An air bellows on the back of a finger curls it. This part anchors the bellows' root to a fabric glove. The bellows' axis is y, towards the fingertip; z points away from the finger. Sizes in mm.

- Fabric surface: z = -11.5 up to y = 10.2, then z = -10.
- A housing sits over y = -13 to 0. Its underside has an 11.2 x 10.1 seat, centred on y = -6.5, with its roof at z = -8.6. It has side windows 6.6 long from z = -10.05 to -8.6, and a front slot 8.3 wide.
- A clip at y = 13.5, 5 long, has legs 14.6 across that end at z = -8.6. Their barbs, 15.7 across, catch upwards at z = -7.2.
- Folds 16.2 across move beside the clip.
- The next link starts at y = 20.4, with its floor at z = -8.6. Its tabs, 7.15 to 8.6 off centre, reach 2.4 back. The joint must not bend back past straight.
- Thrust: 12 N backwards along the axis.
- Sweat; 100,000 a year.

The thrust acts 11.5 mm above the fabric: 12 x 11.5 = 138 N mm, which tries to lift the front. A long foot answers it. Five rows of stitch holes spread over 25.7 mm keep the lift at the front row to about 138 / 25.7 = 5.4 N.

The part is acetal, injection moulded, because its cheeks must spring as the clip goes in. The tail is 2.9 mm thick and lies 1.5 mm lower than the front, following the step in the fabric. It carries an 11.1 x 10 mm table for the housing's seat, with a latch on each side for the windows, and narrows to 8 mm to pass the front slot.

At y = 13.5 two cheeks form a 14.8 x 5.1 mm pocket for the clip, with slots whose roofs hold the barbs. The cheeks slope away from the folds. In front, two tabs run 2.4 mm on to the next link's floor, inside that link's own tabs, and stop the joint at straight.

CAD program (CadQuery, mm):

```python
"""Root link. The first link, with the root block's face at y = 0. Its tail is sewn on the glove's back in four rows and carries the block."""

import math

import cadquery as cq

CORE_TAPER = 0.01
FOLD_PITCH = 2.2
BAND_L = 5
BAND_W = 14.6
CATCH, CATCH_Z, SNAP_PLAY = 0.55, -7.2, 0.1
LINK_Z, BED_Z, RAIL_Z, CHEEK_Z = -10, -8.6, -6.2, -4.2  # underside of a link, and the tops of its floor, rails and cheeks
LINK_W, RAIL_W, RAIL_GAP, CHEEK_L = 18, 17.2, 10.8, 8.6
NOSE_Y = (BAND_L + 4 * FOLD_PITCH) / 2  # a link's front end, ahead of its band
TAB_L, TAB_PLAY, LINK_PLAY = 2.4, 0.3, 0.1  # at straight, two tabs of each link lie on its neighbour's floor and stop it from bending back
STITCH_D = 1.2
STITCH_X = 2.4
BLOCK_L = 13
TAIL_W, TABLE, TAIL_STITCHES, LATCH_L, LATCH_H = 8, (11.1, 10), (-9.5, -4, 1.5, 7), 6.4, 1.4  # the first link runs back under the root block
CLOTH_T = 1.5
SOLE_Z = LINK_Z - CLOTH_T
TONGUE_Y = 10.2
SEAM = 6  # allowance of the lapped seams
LONG = 5


def mirrored(*right):
    """A symmetric outline from the corners of its right half."""
    return [*right, *[(-x, y) for x, y in right[::-1]]]


def inset(points, distance):
    """A counterclockwise outline with its sides moved inward."""
    corners = []
    for (x0, y0), (x, y), (x1, y1) in zip(points[-1:] + points[:-1], points, points[1:] + points[:1]):
        a, b = math.atan2(y - y0, x - x0), math.atan2(y1 - y, x1 - x)
        k = distance / (1 + math.cos(b - a))
        corners.append((x - k * (math.sin(a) + math.sin(b)), y + k * (math.cos(a) + math.cos(b))))
    return corners


def core_pin(start, end, d):
    """A drafted hole, d across at its far end."""
    start, end = cq.Vector(*start), cq.Vector(*end)
    length = (end - start).Length
    return cq.Solid.makeCone(d / 2 + CORE_TAPER * length, d / 2, length, start, end - start)


def stitch_holes(*ys):
    return [core_pin((s * STITCH_X, y, SOLE_Z), (s * STITCH_X, y, BED_Z), STITCH_D) for y in ys for s in (-1, 1)]


def flared(width, length, height, taper=0.6):
    """A rectangular pocket that widens from z = 0 to the height given."""
    flare = 2 * abs(height) * math.tan(math.radians(taper))
    return (
        cq.Workplane("XY")
        .rect(width, length)
        .workplane(offset=height)
        .rect(width + flare, length + flare)
        .loft(ruled=True)
    )


def rails(front):
    """A floor with two rails, from y = 0 to the end given. The rails' inner halves run on as tabs at the front."""
    inner, outer, split = RAIL_GAP / 2, RAIL_W / 2, (RAIL_GAP + RAIL_W) / 4
    left, point, room = split - TAB_PLAY / 2, 0.5, TAB_L + LINK_PLAY
    nose = [(outer, front - room), (left, front - room), (left, front + TAB_L - 2 * point), (left - point, front + TAB_L), (inner, front + TAB_L)]
    floor = cq.Workplane("XY", origin=(0, 0, LINK_Z)).box(RAIL_W, front, BED_Z - LINK_Z, centered=(True, False, False))
    return (
        cq.Workplane("XY", origin=(0, 0, BED_Z))
        .polyline([(inner, 0), (outer, 0), *nose])
        .close()
        .extrude(RAIL_Z - BED_Z)
        .edges(">Z and >X")
        .fillet(0.7)
        .mirror("YZ", union=True)
        .union(floor)
    )


def plan(margin=0):
    """Outline of the cheeks."""
    return cq.Sketch().rect(LINK_W - 2 * margin, CHEEK_L - 2 * margin).vertices().fillet(1.2 - margin)


def link(frame):
    """A frame with the cheeks that take a band at y = 0."""
    wall = BAND_W / 2 + SNAP_PLAY
    # room for the folds
    room = (
        cq.Workplane("XZ")
        .polyline(mirrored((RAIL_GAP / 2, BED_Z), (RAIL_GAP / 2, RAIL_Z), (wall, CHEEK_Z)))
        .close()
        .extrude(CHEEK_L, both=True)
    )
    cheeks = (
        cq.Workplane("XY", origin=(0, 0, BED_Z))
        .placeSketch(plan())
        .extrude(CHEEK_Z - BED_Z, taper=2)
        .faces(">Z")
        .edges()
        .fillet(0.8)
        .cut(room)
    )
    draft = (BED_Z - LINK_Z) * math.tan(math.radians(2))
    base = (
        cq.Workplane("XY", origin=(0, 0, BED_Z))
        .placeSketch(plan(), plan(draft).moved(cq.Location((0, 0, LINK_Z - BED_Z))))
        .loft()
    )
    # pocket for the band's legs
    pocket = flared(2 * wall, BAND_L + SNAP_PLAY, CHEEK_Z - BED_Z).translate((0, 0, BED_Z))
    return cheeks.union(base).union(frame).cut(pocket).cut(barb_slots())


def barb_slots():
    """Open from below; their roofs catch the band's barbs."""
    x, z = (BAND_W + CATCH - 0.4) / 2, CATCH_Z + 0.05
    slot = flared(CATCH + 0.5, BAND_L + 2 * SNAP_PLAY, LINK_Z - z)
    return slot.translate((-x, 0, z)).union(slot.translate((x, 0, z)))


FIRST_BAND = LONG * FOLD_PITCH + BAND_L / 2

half, table_y, heel = TABLE[0] / 2, -BLOCK_L / 2, TONGUE_Y - 0.2

outline = mirrored(
    (half, table_y - TABLE[1] / 2),
    (half, table_y + TABLE[1] / 2),
    (TAIL_W / 2, table_y + TABLE[1] / 2),
    (TAIL_W / 2, 1),
    (RAIL_GAP / 2 + 1, heel - 2),
    (RAIL_GAP / 2 + 1, heel),
)
tail = (
    cq.Workplane("XY", origin=(0, 0, BED_Z))
    .polyline(outline)
    .close()
    .workplane(offset=SOLE_Z - BED_Z)
    .polyline(inset(outline, (BED_Z - SOLE_Z) * math.tan(math.radians(0.6))))
    .close()
    .loft(ruled=True)
)

latch = (
    cq.Workplane("XZ", origin=(0, table_y, 0))
    .polyline(mirrored((half + CATCH, BED_Z - LATCH_H), (half + CATCH, BED_Z - LATCH_H + 0.4), (half - 0.1, BED_Z)))
    .close()
    .extrude(LATCH_L / 2, both=True)
)

root = tail.union(latch).union(link(rails(front=NOSE_Y)).translate((0, FIRST_BAND, 0)))
for hole in stitch_holes(*TAIL_STITCHES, TONGUE_Y + SEAM):
    root = root.cut(cq.Workplane(obj=hole))

result = root
```
